This is the main body of a cage for two plug-in power modules. It forms the right side, top and bottom, 150 x 86 x 199 mm outside. Datum: x from the middle, y from the front, z from the underside.

- Modules are 140 mm wide, with their right side at x 73.74. The lower one slides on the bottom; the upper one's lid passes at z 83.45. Both halt at y 167, with 75 N on this side.
- A 0.91 mm shelf has 14 mm tabs entering the right side at y 19, 90 and 150, underside z 42.5.
- M3 threads in the neighbours, top and bottom: x -71.2 at y 30 and 150; x -70.4 at y 50 and 172; x ±50 at y 193.
- M3 threads in outside brackets, y 11: below at x -40, 5, 50; above at x -50, -5, 40; right at z 18.5, 69.5. These screws enter from inside.

The screws are M3 x 3 with a small countersunk head, 4.8 mm across. No screw head may stand proud. Indoor use; 10,000 a year.

One U-shaped piece gives three sides without joints and leaves the left open for assembly. I choose 0.91 mm galvanised steel, stamped in a progressive die, because 10,000 a year carries the tool and the die can also form the guides and stops.

Each module halts on a lanced tab, 10 mm wide and standing 3.5 mm into the bay. With 75 N at a 2 mm lever it sees about 110 MPa. Two ribs pressed 1.2 mm down from the roof leave the upper lid 0.44 mm of play.

The shelf's tabs enter three slots of 14.6 x 1.2 mm. All screw holes are countersunk to 4.8 mm, on the outside for the wall parts and on the inside for the brackets, so heads lie flush where modules slide and where the cage meets the chassis. Top and bottom bracket screws would be out of a straight driver's reach, so each has a 6.5 mm hole in the opposite face.

The part in FreeCAD (millimetres):

```python
"""Shell. Here z = 0 lies 7 mm below the underside, at the bottom bracket's lower edge."""

import FreeCAD as App
import Part
from FreeCAD import Vector

X, Z = Vector(1, 0, 0), Vector(0, 0, 1)
THICK, THIN = 0.91, 0.76  # cage; modules and brackets
BEND = 0.8  # inside radius in thicknesses
COUNTERSINK = {"d": 4.8, "hole": 3.7}
RIB = {"l": 120, "w": 4, "r": 1.5, "h": 1.2}  # holds a module down in its bay
STOP = {"w": 10, "l": 4}  # ends a module's way in
CAGE_W, CAGE_H, CAGE_D = 150, 86, 199  # PS/2 section
FLANGE_UP = 7  # top and bottom brackets
MID = FLANGE_UP + CAGE_H / 2
WALL, FLOOR, ROOF = CAGE_W / 2 - THICK, FLANGE_UP + THICK, FLANGE_UP + CAGE_H - THICK  # inner faces
MODULE_W = 140
TRAY_D = 167
PITCH, PLAY = 42.5, 0.35
BAYS = [Vector(WALL - PLAY - MODULE_W, 0, FLOOR + k * PITCH) for k in (0, 1)]
BAY_LEFT = BAYS[0].x - PLAY
TAB_W = 14
TAB_SCREW = 4.6
PARTITION_TABS, COVER_TABS = (30, 150), (50, 172)
DIVIDER_TABS = (19, 90, 150)
RIB_X, RIB_Y = (-40, 48), 98
REAR_SCREWS = (-50, 50)
FOOT_SCREW = 11
RAIL_SCREWS, DRIVER_HOLE = (-50, -5, 40), 6.5  # each is turned through a hole in the opposite face
SIDE_SCREWS = 25.5
EAR_RISE = 1
FAN_S = 40
FAN_Z = THIN + FAN_S / 2


def block(low, high):
    size = Vector(*high) - Vector(*low)
    return Part.makeBox(size.x, size.y, size.z, Vector(*low))


def round_right(box, radius):
    """Fillets the box's two long edges on the right."""
    right = box.BoundBox.XMax - 0.01
    edges = [e for e in box.Edges if e.BoundBox.XMin > right and e.BoundBox.YLength > 1]
    return box.makeFillet(radius, edges)


def prism(points, way):
    return Part.Face(Part.makePolygon([*points, points[0]])).extrude(way)


def forms(way, points):
    """Planes that face along way at points on the sheet's face."""
    return [App.Placement(Vector(*point), App.Rotation(Z, way)) for point in points]


OUTSIDE = [(-Z, FLOOR - THICK), (Z, ROOF + THICK)]
PARTITION_SINKS = [f for way, z in OUTSIDE for f in forms(way, [(BAY_LEFT - TAB_SCREW, y, z) for y in PARTITION_TABS])]
COVER_SINKS = [f for way, z in OUTSIDE for f in forms(way, [(TAB_SCREW - CAGE_W / 2, y, z) for y in COVER_TABS])]
REAR_SINKS = [f for way, z in OUTSIDE for f in forms(way, [(x, CAGE_D - 6, z) for x in REAR_SCREWS])]
BOTTOM_SINKS = forms(Z, [(-x, FOOT_SCREW, FLOOR) for x in RAIL_SCREWS])
TOP_SINKS = forms(-Z, [(x, FOOT_SCREW, ROOF) for x in RAIL_SCREWS])
RIGHT_SINKS = forms(-X, [(WALL, FOOT_SCREW, MID + EAR_RISE + s * SIDE_SCREWS) for s in (-1, 1)])
STOP_Y = TRAY_D + THICK / 2 + STOP["l"] / 2

# Bent sheet, open to the left, front and rear
shell = round_right(
    block((-CAGE_W / 2, 0, FLOOR - THICK), (CAGE_W / 2, CAGE_D, ROOF + THICK)),
    (BEND + 1) * THICK,
)
inside = round_right(
    block((-CAGE_W / 2, 0, FLOOR), (WALL, CAGE_D, ROOF)),
    BEND * THICK,
)
shell = shell.cut(inside)

# Divider slots
z = BAYS[1].z - THICK + 0.6
for y in DIVIDER_TABS:
    w = (TAB_W + 0.6) / 2
    shell = shell.cut(block((WALL, y - w, z - 0.6), (WALL + THICK, y + w, z + 0.6)))

# Driver holes
for z, s in ((FLOOR - THICK, 1), (ROOF, -1)):
    for x in RAIL_SCREWS:
        shell = shell.cut(Part.makeCylinder(DRIVER_HOLE / 2, THICK, Vector(s * x, FOOT_SCREW, z)))

# Countersunk screw holes
hole, head = COUNTERSINK["hole"] / 2, COUNTERSINK["d"] / 2
profile = Part.makePolygon([
    Vector(0, 0, 0),
    Vector(head, 0, 0),
    Vector(hole, 0, hole - head),
    Vector(hole, 0, -THICK),
    Vector(0, 0, -THICK),
    Vector(0, 0, 0),
])
sink = Part.Face(profile).revolve(Vector(0, 0, 0), Z, 360)
for plane in [*PARTITION_SINKS, *COVER_SINKS, *REAR_SINKS, *BOTTOM_SINKS, *TOP_SINKS, *RIGHT_SINKS]:
    tool = sink.copy()
    tool.Placement = plane
    shell = shell.cut(tool)

# Ribs pressed down from the roof
w, l, r, h = RIB["w"] / 2, RIB["l"] / 2, RIB["r"], RIB["h"]
u, v = w - r, l - r  # corner centres
lengthwise = prism(
    [Vector(-w, -v, 0), Vector(w, -v, 0), Vector(w + h, -v, h), Vector(-w - h, -v, h)],
    Vector(0, 2 * v, 0),
)
crosswise = prism(
    [Vector(-u, -l, 0), Vector(-u, l, 0), Vector(-u, l + h, h), Vector(-u, -l - h, h)],
    Vector(2 * u, 0, 0),
)
corners = [
    Part.makeCone(r, r + h, h, Vector(0, 0, 0), Z, 90).rotated(Vector(0, 0, 0), Z, turn).translated(Vector(x, y, 0))
    for turn, x, y in ((0, u, v), (90, -u, v), (180, -u, -v), (270, u, -v))
]
rib = lengthwise.multiFuse([crosswise, *corners]).removeSplitter()
for x in RIB_X:
    hump = rib.translated(Vector(x, RIB_Y, ROOF - h))
    shell = shell.fuse(hump).cut(hump.translated(Vector(0, 0, THICK)))

# Stops lanced out of the right wall
w, l = STOP["w"] / 2, STOP["l"] / 2
for bay in BAYS:
    z = bay.z + FAN_Z
    shell = shell.cut(block((WALL, STOP_Y - l, z - w), (WALL + THICK, STOP_Y + l, z + w)))
    shell = shell.fuse(
        block(
            (WALL - 2 * l + THICK / 2, STOP_Y - l - THICK / 2, z - w),
            (WALL + THICK / 2, STOP_Y - l + THICK / 2, z + w),
        )
    )

result = shell.removeSplitter()
Part.show(result)
```
